- Eight a year, for the linkage that levels a rover's deck.
- Sits on an M8 bolt between a flat aluminium face and the ball of an M8 rod end.
- The ball is 16 mm across and 12 mm wide, so its flat end measures about 10.5 mm across, with an 8 mm hole. The ball's middle must stand 22 mm from the aluminium face.
- The rod end's housing is 24 mm across and 9 mm thick. It tilts up to 8° on the ball and must not touch anything.
- The bolt is drawn to 18 N m, about 11 kN.
- The rod end pulls or pushes with up to 1.1 kN across the bolt.
- Rain and dust.

This spacer has two different ends because its neighbours differ. The ball offers only a narrow ring, from the spacer's 8.2 mm hole out to 10.5 mm, about 34 mm². Under 11 kN that is some 325 MPa, more than 6061 or soft stainless bears without yielding. Hence tempered 420, which also resists rust.

At the other end, 1.1 kN acts 22 mm out and tips the spacer with 24 N m. A 20 mm foot under 11 kN stays closed up to about 32 N m, so it does not rock.

The length is 22 − 6 = 16 mm. The foot stays 20 mm wide for 6 mm, then tapers to 13 mm at the tip. The taper gives the housing room to tilt: at 8° its face would pass a straight 20 mm end by only 0.05 mm, and it passes the 13 mm tip by 0.5 mm.

It is turned from bright bar and passivated.

The part in CadQuery (millimetres):

```python
"""Ball spacer. z = 0 is its broad foot; the tip bears on a rod end's ball."""

import cadquery as cq

BALL_SPACER_L = 16
SPACER_TIP = 13
SPACER_FOOT = (20, 6)
SPACER_HOLE = 8.2

(foot, land), hole = SPACER_FOOT, SPACER_HOLE

result = (
    cq.Workplane("XZ")
    .polyline(
        [
            (hole / 2, 0),
            (foot / 2, 0),
            (foot / 2, land),
            (SPACER_TIP / 2, BALL_SPACER_L),
            (hole / 2, BALL_SPACER_L),
        ]
    )
    .close()
    .revolve(360, (0, 0, 0), (0, 1, 0))
)
```
